Three identical double gears do the middle of the reduction in a toy gearmotor, so one shape must suit all three places: 600,000 a year.

Each turns on a fixed 1.2 mm steel pin between two fixed round shoulders, 3.15 mm across and 3.75 mm apart. Measure from the rear shoulder. The driver has 11 teeth at 6.4 mm from the pin, or 12 teeth at 6.6 mm, and reaches at least to 1.75 mm. The next wheel has 21 teeth at 6.6 mm, or 19 at 6.2 mm, and lies from 1.95 to 3.55 mm. All are module 0.4, 20 degrees.

In a stall, the hardest-worked copy pushes the next wheel with 9.5 N; running takes under half of that. The gearbox is greased once, for life.

The centres settle the teeth. 6.6 mm at module 0.4 means 33 teeth in all, so the large toothing has 21 and the small one 12; the 6.4 and 6.2 mm places come out the same.

Strength settles the material. With all 9.5 N on one tip, a small tooth 0.51 mm thick at its root bends at 6 x 9.5 x 0.78 / (1.6 x 0.51²) = 107 MPa. That is beyond plain acetal, at about 90 MPa in bending, so the gear is moulded in nylon with 30% glass.

The wheel is 1.6 mm wide and the pinion 1.9, which covers the next wheel to within the end play. Together they are 3.5 mm long and leave 0.25 mm of end play. The bore is 1.32 mm, 0.12 free on the pin.

The back runs against a shoulder, where a gate's stub would rub. The gate therefore sits in a well 0.7 mm deep, 2 mm off the axis.

The model, in CadQuery:

```python
"""Fine cluster gear."""

import math
import cadquery as cq

GATE_ROOM = 0.7  # left free over a gate, whose vestige stands up to 0.5 proud
DRAFT = 0.6
PRESSURE = math.radians(20)
ADDENDUM, THINNING = 0.85, 0.18  # in modules
STUB = 1.1  # the dedendum of the most loaded teeth
GEAR_W = 1.6
GEAR_STEP = 1.85
SPINDLE_D = 1.2
STAGES = [(11, 21, 0.4), (12, 21, 0.4), (12, 21, 0.4), (12, 19, 0.4), (12, 20, 0.5)]  # pinion, wheel, module
GATE_WELL_X, GATE_WELL_D = 2, 1.6  # in the back of a cluster gear, off its axis


def polar(radius, degrees):
    return radius * math.cos(math.radians(degrees)), radius * math.sin(math.radians(degrees))


def teeth(count, module, dedendum):
    """An involute outline with a tooth on +x."""
    pitch = count * module / 2
    base, tip, root = pitch * math.cos(PRESSURE), pitch + ADDENDUM * module, pitch - dedendum * module
    involute = lambda a: math.tan(a) - a
    half = lambda r: math.degrees((math.pi / 2 - THINNING) / count + involute(PRESSURE) - involute(math.acos(min(base / r, 1))))
    start = max(base, root)
    middle = (start + tip) / 2
    waist = half(start)
    step = 360 / count
    outline = cq.Workplane("XY").moveTo(*polar(start, -waist))
    for k in range(count):
        a = k * step
        outline = (
            outline
            .threePointArc(polar(middle, a - half(middle)), polar(tip, a - half(tip)))
            .lineTo(*polar(tip, a + half(tip)))
            .threePointArc(polar(middle, a + half(middle)), polar(start, a + waist))
            .lineTo(*polar(root, a + waist))
            .lineTo(*polar(root, a + step - waist))
        )
        if k < count - 1:
            outline = outline.lineTo(*polar(start, a + step - waist))
    return outline.close()


stage = 0

(_, wheel, m), (pinion, _, next_m) = STAGES[stage:stage + 2]
gate_well = (
    cq.Workplane("XY", origin=(GATE_WELL_X, 0, 0))
    .circle(GATE_WELL_D / 2)
    .extrude(GATE_ROOM, taper=DRAFT)
)
result = (
    teeth(wheel, m, STUB).extrude(GEAR_W)
    .union(teeth(pinion, next_m, STUB).extrude(GEAR_STEP + 0.05).translate((0, 0, GEAR_W)))
    .faces(">Z").workplane(origin=(0, 0, 0))
    .hole(SPINDLE_D + 0.12)
    .cut(gate_well)
)
```
